At the centre of a planetary gearbox a sun pinion drives three planets of 27 teeth, module 0.8, 20°, 21.6 mm from its axis; it also has 27 teeth. Measured from the front face of the input hub that carries it, positive toward the motor, the planets lie from -17 to -1 and the output carrier's recess floor at -19.8. The hub, of tempered steel, has a 16 H7 bore 14.7 mm long, and is 24 mm across outside up to 8.7 and 29 to 36 mm beyond. From 15.2 on, the hub carries a ground bearing journal that must not swell. The motor shaft ends at 16. Torque is 28.8 N m steady, 57.5 in a stop, both ways. Mesh backlash is 0.04 mm, half of it from this wheel. Teeth cannot be finished after hardening. 1,500 a year.

The sun meets three planets at once, so it has the most-used teeth. They are hobbed in 16MnCr5, thinned by 0.02 mm, then cased. At 18 mm wide they overlap the planets by 1 mm at each end and stop against the hub's face.

The shank is 16.03 mm and 15 mm long, ending short of the bearing journal and 1 mm before the motor shaft. Its leading land, 6 mm of useful length, is ground last to centre the teeth. In the tightest H7 bore, 16.000 mm, friction there holds only 0.12 x 150 MPa x π x 16 x 6 x 8 mm = 43 N m, less than a stop. In the widest, 16.018 mm, the interference falls from 0.030 to 0.012 mm and the hold to 43 x 0.012 / 0.030 = 17 N m, less than the steady torque. Behind the land, a 5 mm band therefore takes a straight knurl, which is hard after casing and cuts its own splines into the softer hub at any angle. Left plain at 16.03 mm, the band would add at most 17 x 5 / 6 = 14 N m in the widest bore, and the 31 N m together would slip in a stop. The knurl is DIN 82 RAA 0.6, 16.3 mm over its 84 crests, and is rolled before the part is cased. In the widest bore its crests bite (16.3 - 16.018) / 2 = 0.14 mm deep, and a stop presses them on the hub with 57,500 / (84 x 0.14 x 5 x 8.1) = 121 MPa, about a fifth of what tempered steel yields at. A 1 mm groove between band and land catches the chips, and an undercut at the teeth lets the shank seat fully.

The part in build123d (millimetres):

```python
"""Sun, about its own Z. +Z runs toward the motor, and the hub's front face is at z = 74.3."""

import math
from collections import namedtuple
from build123d import *

LEAD = 0.5  # lead-in chamfer of shaft ends, spigots and seats
RELIEF_W, RELIEF_DEEP, RELIEF_R, RELIEF_RAMP = 2.5, 0.3, 0.6, 15  # undercut DIN 509 E beside ground seats
SHANK_FIT = 0.03
Bearing = namedtuple("Bearing", "bore outer width ball balls fit")  # ball: the diameter; balls: how many; fit: in its seat
Circlip = namedtuple("Circlip", "d t groove slot lug back hole gap")  # groove and slot: diameter and width of its groove
Shim = namedtuple("Shim", "bore outer t")  # DIN 988
CARRIER_BEARING = IN_BEARING = Bearing(30, 55, 13, 7.1, 11, 0.04)  # 6006-2RS C4
PIN_CLIP = Circlip(12, 1, 11.5, 1.1, 3.3, 1.8, 1.7, 3.3)  # DIN 471
WASHER = Shim(PIN_CLIP.d, 18, 1.2)  # hardened support washer, form S
MODULE, PRESSURE_ANGLE = 0.8, 20
SUN_TEETH = 27
THINNED = 0.02  # off each wheel's teeth: 0.04 of backlash a mesh; with the needles' play, 8.4 arcmin at the output
PLANET_W = 16
SUN_W = 18
SUN_TIP_D = MODULE * (SUN_TEETH + 2)
CARRIER_BEARING_AT = 28
SHOULDER_AT = CARRIER_BEARING_AT + CARRIER_BEARING.width
CARRIER_AT = SHOULDER_AT + 1
CARRIER_T = 14
CARRIER_BACK_AT = CARRIER_AT + CARRIER_T
PLANET_PLAY = 0.1  # to each washer
PLANET_AT = CARRIER_BACK_AT + WASHER.t + PLANET_PLAY
TEETH_AT = PLANET_AT - (SUN_W - PLANET_W) / 2
HUB_AT = TEETH_AT + SUN_W
SHANK_D, SHANK_L = 16, 15  # it ends before the hub's journal, which so keeps its size
KNURL_AT, KNURL_L, CHIP_GROOVE = HUB_AT + RELIEF_W, 5, 1
KNURL_D, KNURL_DEEP, KNURL_CRESTS = 16.3, 0.3, 84  # DIN 82 RAA 0.6, over its crests; rolled before casing
Corner = namedtuple("Corner", "d z chamfer radius", defaults=(0, 0))


def half_section(*corners):
    """The sketch that a turned piece is revolved from; a corner is a diameter and a station."""
    with BuildSketch() as section:
        with BuildLine():
            Polyline([(c.d / 2, c.z) for c in corners], close=True)
        make_face()
        for c in corners:
            vertex = section.vertices().sort_by_distance((c.d / 2, c.z, 0))[0]
            if c.chamfer:
                chamfer(vertex, c.chamfer)
            if c.radius:
                fillet(vertex, c.radius)
    return Plane.XZ * section.sketch


def groove(inner_d, outer_d, at, width):
    """The sketch of a turned groove from the station at toward the motor."""
    return half_section(Corner(inner_d, at), Corner(outer_d, at), Corner(outer_d, at + width), Corner(inner_d, at + width))


def undercut(seat_d, shoulder_at, way):
    """The corners from a shoulder to its seat, which lies on the side way (1 or -1) along Z."""
    floor_d, ramp = seat_d - 2 * RELIEF_DEEP, RELIEF_DEEP / math.tan(math.radians(RELIEF_RAMP))
    return [Corner(floor_d, shoulder_at, radius=RELIEF_R), Corner(floor_d, shoulder_at + way * (RELIEF_W - ramp)), Corner(seat_d, shoulder_at + way * RELIEF_W)]


def polar(r, angle):
    return r * math.cos(angle), r * math.sin(angle)


def flank(teeth, thickness, r_from, r_to, steps=6):
    """Radius and half angle along the involute of an outside tooth with that thickness at the pitch circle."""
    alpha, pitch_r = math.radians(PRESSURE_ANGLE), MODULE * teeth / 2
    base_r = pitch_r * math.cos(alpha)
    first, last = (math.sqrt(max((r / base_r) ** 2 - 1, 0)) for r in (r_from, r_to))
    rolls = [first + (last - first) * k / steps for k in range(steps + 1)]
    return [(base_r * math.hypot(1, t), thickness / (2 * pitch_r) + math.tan(alpha) - alpha - t + math.atan(t)) for t in rolls]


def tooth_gap(side, root_r):
    """The sketch of one gap about +X; side is its upper flank, starting at the root."""
    upper, lower = [polar(r, a) for r, a in side], [polar(r, -a) for r, a in side]
    with BuildSketch() as gap:
        with BuildLine():
            Spline(upper)
            Line(upper[-1], lower[-1])
            Spline(lower)
            ThreePointArc(lower[0], (root_r, 0), upper[0])
        make_face()
    return gap.sketch


def pinion_gaps(teeth, at):
    """All gaps of a hobbed wheel, with a tooth on +X."""
    pitch_r = MODULE * teeth / 2
    tooth = flank(teeth, math.pi * MODULE / 2 - THINNED, pitch_r - 0.8 * MODULE, pitch_r + 1.2 * MODULE)
    gap = tooth_gap([(r, math.pi / teeth - a) for r, a in tooth], pitch_r - 1.25 * MODULE)
    with BuildSketch(Plane.XY.offset(at)) as gaps:
        with PolarLocations(0, teeth, start_angle=180 / teeth):
            add(gap)
    return gaps.sketch


def knurl_section(at):
    """The sketch of the straight knurl, with a crest on +X."""
    with BuildSketch() as section:
        with BuildLine():
            Polyline([polar(KNURL_D / 2 - KNURL_DEEP * (k % 2), math.pi * k / KNURL_CRESTS) for k in range(2 * KNURL_CRESTS)], close=True)
        make_face()
    return Plane.XY.offset(at) * section.sketch


shank, end_at = SHANK_D + SHANK_FIT, HUB_AT + SHANK_L
with BuildPart() as sun:
    revolve(half_section(
        Corner(0, TEETH_AT), Corner(SUN_TIP_D, TEETH_AT, chamfer=LEAD), Corner(SUN_TIP_D, HUB_AT, chamfer=LEAD),
        *undercut(shank, HUB_AT, 1), Corner(shank, end_at, chamfer=LEAD), Corner(0, end_at)), Axis.Z)
    revolve(groove(shank - 2 * RELIEF_DEEP, shank, KNURL_AT, KNURL_L + CHIP_GROOVE), Axis.Z, mode=Mode.SUBTRACT)
    extrude(knurl_section(KNURL_AT), amount=KNURL_L, dir=(0, 0, 1))  # fills all but the chip groove
    extrude(pinion_gaps(SUN_TEETH, TEETH_AT), amount=SUN_W, dir=(0, 0, 1), mode=Mode.SUBTRACT)

result = sun.part
```
